The belly of a 94 g toy quadcopter carries its battery, power switch and camera, and closes against a canopy at z 12, rising to z 17.8 at the nose (datum: floor under the craft's centre, x left, y aft, z up; body 37 mm wide, from y −45.3 to 51). Screws of 1.7 by 6 mm pass up at (±8, −32) and (±12.8, 31.5) through a deck at z 19.4, to end at z 24.3; an 18 mm wide battery case slides in from the tail at z 4.3 until its nose is at y −19.95, with 0.4 mm of overrun; an 8.6 by 3.7 mm switch sits at (0, −26.7, 5.7), its knob sliding 2 mm and reaching z 2.7; the camera rests at y −33.9, z 14.7, its back at y −32.9, behind a lens hood whose 15 mm neck passes through the nose at z 17.8; 15 mm wide arms from (±54, ±42), swept 22° in front and 33° behind, rest their light covers on the rim at z 8. Air enters here, the knob must survive a 1 m fall, and 100,000 are made yearly.

Most of this part is supports at fixed heights, so one ABS moulding with a 0.95 mm wall does the work of several brackets. The belly lies at z 3. Beside the switch, two ramped skids reach down to z 2.2, 0.5 mm lower than the knob, and a hard landing ends on them.

Posts rise to the deck at z 19.4. Each holds a 3.8 mm well with a seat at z 18.3, so that a 6 mm screw ends at 24.3.

The battery case runs on two low rails between walls 18.5 mm apart and meets a cross rib after its 0.4 mm of overrun. The walls are notched, so air from the twelve slots beside the battery, 55 mm² in all, can pass. The eight slots under it add little: they open into a gap 0.35 mm high, which the two rails close at both sides. Four short walls hold the switch, and a rest and a stop hold the camera. Four tabs reach 1.5 mm above the seam and set the canopy flush. The rim dips under the arms and carries their covers.

The model, in CadQuery:

```python
"""Lower shell."""

import math
import cadquery as cq

ROTOR_X, ROTOR_Y = 54, 42
FRONT, REAR, LEFT, RIGHT = -1, 1, 1, -1
CORNERS = [(LEFT, FRONT), (RIGHT, FRONT), (RIGHT, REAR), (LEFT, REAR)]
SWEEP = {FRONT: 22, REAR: 33}
WALL = 1.1
SHELL = 0.95
CORNER_R, ROOT_R = 0.5, 0.25  # inside corners; the lesser on small ribs and screw seats
PLAY = 0.15  # between mouldings
NOSE, TAIL, END_DRAFT = -45.3, 51, 1.5
LENS_Z, LENS_TILT, SEAM_Z, BELLY = 17.8, 6, 12, 3
BODY = [
    (-46.6, 7.6, 10.2, 26.1, 2, 2, LENS_Z),
    (-44, 11.4, 8.6, 28.6, 2.9, 2, LENS_Z),
    (-41, 13.9, 7.8, 30, 3.6, 1.9, LENS_Z),
    (-36, 15.6, 6.3, 31.3, 3.6, 2.2, 16.5),
    (-28, 16.8, 4.2, 32.3, 3.3, 3, 13),
    (-17, 17.5, BELLY, 33.1, 3.2, 4.5, SEAM_Z),  # belly
    (5, 18.2, BELLY, 34, 3.1, 4.5, SEAM_Z),
    (26, 18.6, BELLY, 33.8, 2.8, 4.5, SEAM_Z),
    (42, 16.8, BELLY, 32.2, 2.6, 4.5, SEAM_Z),
    (48, 15.2, BELLY, 30.5, 2.6, 4.5, SEAM_Z),
    (51.3, 12.9, BELLY, 28, 2.8, 4.8, SEAM_Z),  # tail
]
RIM_Z, ARM_TOP = 10, 17.7
ARM_HALF = 4.1
ARM_TAPER = 0.083
COVER_Z = 8
HOOD_NECK_R = 7.5
CAMERA_BASE = 8.5
CAMERA_BACK = 12
DECK_Z = 19.4
DECK_HALF = 15
DECK_NOSE = (12, -34.3)
DECK_KNEE = -26
DECK_END = 35
SADDLE_T = 1.3
DECK_TOP = DECK_Z + SADDLE_T
TAIL_BEAM_Y = 25
SHELL_SCREWS = [(side * x, y) for x, y in ((8, -32), (12.8, 31.5)) for side in (LEFT, RIGHT)]
CLEAR_D = 2
WELL_D = 3.8
PACK = (15.5, 56, 12)
PACK_FRONT = -18.9
TRAY_Z = 4.3
TRAY_FLOOR = 0.8
TRAY_HALF = 9
TRAY_WALL = 1.05
TRAY_LEAD = 1.5
OVERTRAVEL = 0.4  # of the tray, from where it latches to its stop
PACK_Z = TRAY_Z + TRAY_FLOOR
TRAY_NOSE = PACK_FRONT - TRAY_WALL
BAY_HALF, BAY_WALL_Z, MOUTH_LEAD = TRAY_HALF + 0.25, 14, 0.6
BAY_NOTCH, BAY_NOTCH_Z, BAY_NOTCH_PITCH, BAY_NOTCHES = 4.6, 5.5, 7.2, 5
BAY_RAIL, BAY_RAIL_X = (2.8, 0.6, 30), 5.1  # width at the root, height, slope of the flanks
SWITCH = (8.6, 3.7, 3.6)
SWITCH_AT = (0, -26.7, 5.7)
SWITCH_KNOB = (1.5, 1.5, 3)
SWITCH_TRAVEL = 2
SKID_SOLE, SKID_ROOT, SKID_DEPTH, SKID_PROUD = (1.05, 7), (1.3, 20), 5.8, 0.5  # two skids reach lower than the switch's knob
VENT, VENT_PITCH, VENTS, SIDE_VENT, SIDE_VENT_AT, SIDE_VENTS = (7, 1.6), 4.5, 8, (3.2, 1.6), (12.9, -3.5), 6
RIM_TABS = (-6, 40)
LENS_PLACE = cq.Location((0, NOSE, LENS_Z), (1, 0, 0), 90 + LENS_TILT)


def resampled(rows, count, span=4):
    """Rows at even steps, on curves that pass through the given ones without overshoot."""
    steps = [math.hypot(b[0] - a[0], max(abs(v - u) for u, v in zip(a[1:span], b[1:span]))) for a, b in zip(rows, rows[1:])]
    rates = [[(v - u) / h for u, v in zip(a, b)] for a, b, h in zip(rows, rows[1:], steps)]
    slopes = [rates[0], *([2 * p * q / (p + q) if p * q > 0 else 0 for p, q in zip(a, b)] for a, b in zip(rates, rates[1:])), rates[-1]]
    out = []
    for i in range(count):
        s, k = i * sum(steps) / (count - 1), 0
        while k < len(steps) - 1 and s > steps[k]:
            s, k = s - steps[k], k + 1
        t, h = s / steps[k], steps[k]
        out.append(tuple((1 + 2 * t) * (1 - t) ** 2 * a + t * (1 - t) ** 2 * h * p + t * t * (3 - 2 * t) * b + t * t * (t - 1) * h * q for a, b, p, q in zip(rows[k], rows[k + 1], slopes[k], slopes[k + 1])))
    return out


def arch(half, mid, high, power, draft):
    """Half of a full oval in the XY plane: 2 x half wide at the height mid, leaning in by draft."""
    lean = math.tan(math.radians(draft)) * abs(high)
    turns = [k * math.pi / 400 for k in range(401)]
    rise = [math.sin(t) ** (2 / power) if 0 < k < 400 else 0 for k, t in enumerate(turns)]
    fine = [cq.Vector((half - lean * r) * math.copysign(abs(math.cos(t)) ** (2 / power), math.cos(t)), mid + high * r) for t, r in zip(turns, rise)]
    run = [0]
    for a, b in zip(fine, fine[1:]):
        run.append(run[-1] + (b - a).Length)
    points = [fine[0]]
    for k in range(1, 12):
        s = run[-1] * k / 12
        i = sum(r <= s for r in run) - 1
        points.append(fine[i] + (fine[i + 1] - fine[i]) * ((s - run[i]) / (run[i + 1] - run[i])))
    points.append(fine[-1])
    ways = [cq.Vector(-lean, way * high).normalized() * (run[-1] / 12) for way in (1, -1)]
    return cq.Edge.makeSpline(points, tangents=ways, parameters=list(range(13)), scale=False)


def arm_place(side, end):
    """The frame of an arm: on the rotor's axis at floor level, x pointing inboard."""
    sweep = math.radians(SWEEP[end])
    return cq.Location((side * ROTOR_X, end * ROTOR_Y, 0), (0, 0, 1), math.degrees(math.atan2(-end * math.sin(sweep), -side * math.cos(sweep))))


def arm_half(u):
    return ARM_HALF + ARM_TAPER * u


def body_rows(inset):
    rows = resampled(BODY, 36)
    near = [(rows[max(k - 1, 0)], rows[min(k + 1, len(rows) - 1)]) for k in range(len(rows))]
    thick = [[inset * math.hypot(1, (b[i] - a[i]) / (b[0] - a[0])) for i in (1, 2, 3)] for a, b in near]
    return [(y, half - t[0], low + t[1], high - t[2], *rest) for (y, half, low, high, *rest), t in zip(rows, thick)]


def lofted(*sections):
    """A ruled solid through closed polygons."""
    return cq.Workplane(obj=cq.Solid.makeLoft([cq.Wire.makePolygon([cq.Vector(*p) for p in points], close=True) for points in sections], True))


def beyond(y, z, normal):
    """What lies behind an end plane of the body."""
    return cq.Workplane(cq.Plane((0, y, z), (1, 0, 0), normal)).rect(100, 100).extrude(-10)


def body_half(inset=0.0):
    """The body below its seam. With an inset it is the room inside, which reaches past the seam."""
    wires = []
    for y, half, low, _, _, full_below, seam in body_rows(inset):
        foot = seam + 0.4 * bool(inset)
        seam_line = cq.Edge.makeLine(cq.Vector(-half, foot), cq.Vector(half, foot))
        section = cq.Wire.assembleEdges([arch(half, foot, low - foot, full_below, 2), seam_line])
        wires.append(section.moved(cq.Location((0, y, 0), (1, 0, 0), 90)))
    return (
        cq.Workplane(obj=cq.Solid.makeLoft(wires))
        .cut(beyond(NOSE + inset, LENS_Z, (0, 1, math.tan(math.radians(LENS_TILT)))))
        .cut(beyond(TAIL - inset, SEAM_Z, (0, -1, math.tan(math.radians(END_DRAFT)))))
    )


def rib(x0, x1, y0, y1, root, tip, draft=0.6):
    """An upright block that narrows from the height root to the height tip."""
    lean = abs(tip - root) * math.tan(math.radians(draft))
    x0, x1, y0, y1 = *sorted((x0, x1)), *sorted((y0, y1))
    return lofted(*[[(x0 + e, y0 + e, z), (x1 - e, y0 + e, z), (x1 - e, y1 - e, z), (x0 + e, y1 - e, z)] for z, e in ((root, 0), (tip, lean))])


def fin(x0, x1, y0, y1, root, tip, draft=0.6):
    """A rib with round ends, so that one fillet runs all round its root."""
    wide, long = sorted((abs(x1 - x0), abs(y1 - y0)))
    return (
        cq.Workplane("XY", origin=((x0 + x1) / 2, (y0 + y1) / 2, root))
        .slot2D(long, wide, 0 if abs(x1 - x0) == long else 90)
        .extrude(tip - root, taper=draft)
    )


def post(at, d, tip, draft=0.7, turn=0):
    """A round post from the ground up, d across at its tip."""
    cone = cq.Solid.makeCone(d / 2 + tip * math.tan(math.radians(draft)), d / 2, tip)
    return cq.Workplane(obj=cone.moved(cq.Location((*at, 0), (0, 0, 1), turn)))


def deck_plan(inset=0.0, over=0.0):
    """Plan of the deck; over runs it on past both ends."""
    x, y = DECK_NOSE
    half = [(x - inset - over * (DECK_HALF - x) / (DECK_KNEE - y), y - over), (DECK_HALF - inset, DECK_KNEE), (DECK_HALF - inset, DECK_END + over)]
    return [*half, *[(-x, y) for x, y in half[::-1]]]


def tub(inset=0.0, over=0.0):
    """The saddle over the battery; with an inset, the room under it."""
    leans = [(z, 0.02 * (z - RIM_Z)) for z in (RIM_Z - over, DECK_TOP - inset * SADDLE_T / WALL)]
    return lofted(*[[(x, y, z) for x, y in deck_plan(inset * SADDLE_T / WALL + lean, over + 0.02 * (DECK_TOP - RIM_Z) - lean)] for z, lean in leans])


def arm_gates():
    """What the rims and light covers of the four arms take out of the shell's wall."""
    sections = []
    for u in (30, 53):
        half = [(arm_half(u) - 1.2, COVER_Z - 0.05), (arm_half(u) - 0.3, COVER_Z + 0.85), (arm_half(u) + PLAY, RIM_Z - 0.1), (arm_half(u) + PLAY + 0.55, ARM_TOP + 2)]
        sections.append([(u, y, z) for y, z in [*half, *[(-y, z) for y, z in half[::-1]]]])
    gate = lofted(*sections).val()
    inboard = cq.Workplane("XY").box(2 * BAY_HALF + 2, 100, 30, centered=(True, True, False))
    return [cq.Workplane(obj=gate.moved(arm_place(*corner))).cut(inboard) for corner in CORNERS]


def lens_hole():
    return cq.Workplane("XZ", origin=(0, NOSE + 2.5, LENS_Z)).circle(HOOD_NECK_R + 0.25).extrude(6)


def tail_opening():
    """The battery's way in, widest at the seam, with a lead-in all round."""
    sections = []
    for y, flare in ((TAIL - 1.6, 0), (TAIL - MOUTH_LEAD - 0.1, 0), (TAIL + 0.4, MOUTH_LEAD + 0.2)):
        half = [(BAY_HALF - 0.02 + flare, TRAY_Z - flare), (BAY_HALF + 0.05 + flare, SEAM_Z), (BAY_HALF - 0.02 + flare, DECK_Z - 0.1 + flare)]
        sections.append([(x, y, z) for x, z in [*half, *[(-x, z) for x, z in half[::-1]]]])
    return lofted(*sections)


def rounded_room(room):
    """The room in the shell, rounded where the skin meets nose and tail."""
    return room.edges().filter(lambda e: e.BoundingBox().ylen < 3 and e.BoundingBox().zlen > 1).fillet(CORNER_R)


def screw_wells():
    """The counterbores under the shell's screws."""
    return [post(at, WELL_D, DECK_Z - WALL).edges(">Z").fillet(ROOT_R) for at in SHELL_SCREWS]


def switch_cradle():
    """A level seat and four short walls."""
    (x, y, z), long, wide = SWITCH_AT, SWITCH[0] / 2 + 0.05, SWITCH[1] / 2 + 0.05
    walls = [fin(x - long + 1.1, x + long - 1.1, y + s * wide, y + s * (wide + 1.05), BELLY, z + 2.8) for s in (1, -1)]
    walls += [fin(x + s * long, x + s * (long + 1.05), y - wide + 0.8, y + wide - 0.8, BELLY, z + 2.8) for s in (1, -1)]
    return [rib(x - long - 0.4, x + long + 0.4, y - wide - 0.4, y + wide + 0.4, BELLY, z), *walls]


def skid(side):
    """A ramped rib under an end wall of the cradle. A hard landing ends on it, not on the knob."""
    x, y, sole = SWITCH_AT[0] + side * (SWITCH[0] / 2 + 0.05 + SKID_SOLE[0] / 2), SWITCH_AT[1], SWITCH_AT[2] - SWITCH_KNOB[2] - SKID_PROUD
    return (
        cq.Workplane("XY", origin=(x, y, sole))
        .slot2D(SKID_SOLE[1], SKID_SOLE[0], 90)
        .workplane(offset=SKID_DEPTH)
        .slot2D(SKID_ROOT[1], SKID_ROOT[0], 90)
        .loft(ruled=True)
    )


def bay_wall(side):
    """It keeps the leads out of the battery's bay; its notches let the air in."""
    middles = [(TRAY_NOSE + TAIL_BEAM_Y + (2 * k + 1 - BAY_NOTCHES) * BAY_NOTCH_PITCH) / 2 for k in range(BAY_NOTCHES)]
    notch = rib(-DECK_HALF, DECK_HALF, -BAY_NOTCH / 2, BAY_NOTCH / 2, BAY_WALL_Z + 0.1, BAY_NOTCH_Z, 1)
    notch = notch.faces("<Z").edges().filter(lambda e: e.Length() > DECK_HALF).fillet(CORNER_R)
    wall = fin(side * (BAY_HALF - 0.05), side * (BAY_HALF + 1.05), TRAY_NOSE + 3, TAIL_BEAM_Y - 3, BELLY + 0.7, BAY_WALL_Z, 0.55)
    for y in middles:
        wall = wall.cut(notch.translate((0, y, 0)))
    return wall


def planted(shell, feature, radius, below=DECK_TOP):
    """The shell with a feature added, and a fillet on the edges where the two meet."""
    joined = shell.union(feature)
    old = [*shell.edges().vals(), *feature.edges().vals()]
    meeting = cq.Compound.makeCompound(joined.edges().vals()).cut(*old).Edges()
    return joined.newObject([edge for edge in meeting if edge.Center().z <= below]).fillet(radius)


def make_lower_shell():
    middle = body_half(SHELL / 2)
    keep = middle.union(rib(-BAY_HALF - 8, BAY_HALF + 8, -38, TAIL - 5, SEAM_Z - 1, DECK_TOP, 0).intersect(tub(-1.1, 2)))
    rest, heel = (cq.Vector(*(LENS_PLACE * cq.Location((0, -CAMERA_BASE / 2, ahead - CAMERA_BACK))).toTuple()[0]) for ahead in (1, 0))
    stop, (seat, *cradle) = TRAY_NOSE - OVERTRAVEL, switch_cradle()
    bosses = [post((x, y), WELL_D + 2, DECK_Z, turn=180 if x > 0 else 0).intersect(keep) for x, y in SHELL_SCREWS]
    battery_stop = fin(TRAY_LEAD - TRAY_HALF, TRAY_HALF - TRAY_LEAD, stop - 1.3, stop, BELLY + 0.8, PACK_Z + 2)
    camera_rest = fin(-CAMERA_BASE / 2, CAMERA_BASE / 2, rest.y - 1.1, rest.y, 0, rest.z - 0.1, 0.5).intersect(keep)
    camera_stop = fin(-0.7, 0.7, heel.y - 0.05, heel.y + 1.7, 0, heel.z + 2, 0.5).intersect(keep)

    shell = body_half()
    for side in (LEFT, RIGHT):
        shell = planted(shell, skid(side), ROOT_R)
    shell = shell.cut(rounded_room(body_half(SHELL)))
    for opening in (*arm_gates(), lens_hole(), tail_opening()):
        shell = shell.cut(opening)

    # What stands on the floor, each with a fillet round its root
    for feature in (*bosses, bay_wall(LEFT), bay_wall(RIGHT), battery_stop, camera_rest, camera_stop):
        shell = planted(shell, feature, CORNER_R)
    for wall in cradle:
        shell = planted(shell, wall.intersect(keep), ROOT_R)

    # The switch's seat, the tie between the camera's rest and stop, and the battery's two low rails
    shell = shell.union(seat.intersect(keep))
    shell = shell.union(rib(-0.6, 0.6, rest.y - 0.5, heel.y + 0.8, 0, rest.z - 0.3, 0.5).intersect(keep))
    rails = cq.Sketch().push([(s * BAY_RAIL_X, TRAY_Z - BAY_RAIL[1] / 2) for s in (1, -1)]).trapezoid(*BAY_RAIL)
    shell = shell.union(cq.Workplane("XZ", origin=(0, TAIL - 0.9, 0)).placeSketch(rails).extrude(TAIL - 0.4 - stop))

    # Tabs that set the canopy flush
    for y, half, *_ in [min(body_rows(SHELL), key=lambda row: abs(row[0] - at)) for at in RIM_TABS]:
        for side in (LEFT, RIGHT):
            tab = rib(side * (half - 1.4), side * (half + 1), y - 0.55, y + 0.55, BELLY, SEAM_Z - 0.1).intersect(middle)
            shell = planted(shell, tab, ROOT_R, below=SEAM_Z - 0.5)
            shell = shell.union(rib(side * (half - 1.3), side * (half - 0.25), y - 0.45, y + 0.45, SEAM_Z - 0.5, SEAM_Z + 1.5, 2))

    for well in screw_wells():
        shell = shell.cut(well)
    screw_holes = cq.Workplane("XY").pushPoints(SHELL_SCREWS).circle(CLEAR_D / 2).extrude(DECK_TOP)
    vents = (
        cq.Workplane("XY", origin=(0, PACK_FRONT + PACK[1] / 2, 0))
        .rarray(1, VENT_PITCH, 1, VENTS)
        .slot2D(*VENT)
        .extrude(COVER_Z)
    )
    side_vents = (
        cq.Workplane("XY", origin=(0, SIDE_VENT_AT[1], 0))
        .rarray(2 * SIDE_VENT_AT[0], VENT_PITCH, 2, SIDE_VENTS)
        .slot2D(*SIDE_VENT)
        .extrude(COVER_Z)
    )
    knob_slot = (
        cq.Workplane("XY", origin=(SWITCH_AT[0], SWITCH_AT[1], 0))
        .rect(SWITCH_KNOB[0] + SWITCH_TRAVEL + 0.8, SWITCH_KNOB[1] + 0.6)
        .extrude(COVER_Z)
        .edges("|Z")
        .fillet(0.4)
    )
    return shell.cut(screw_holes).cut(vents).cut(side_vents).cut(knob_slot)


result = make_lower_shell()
```
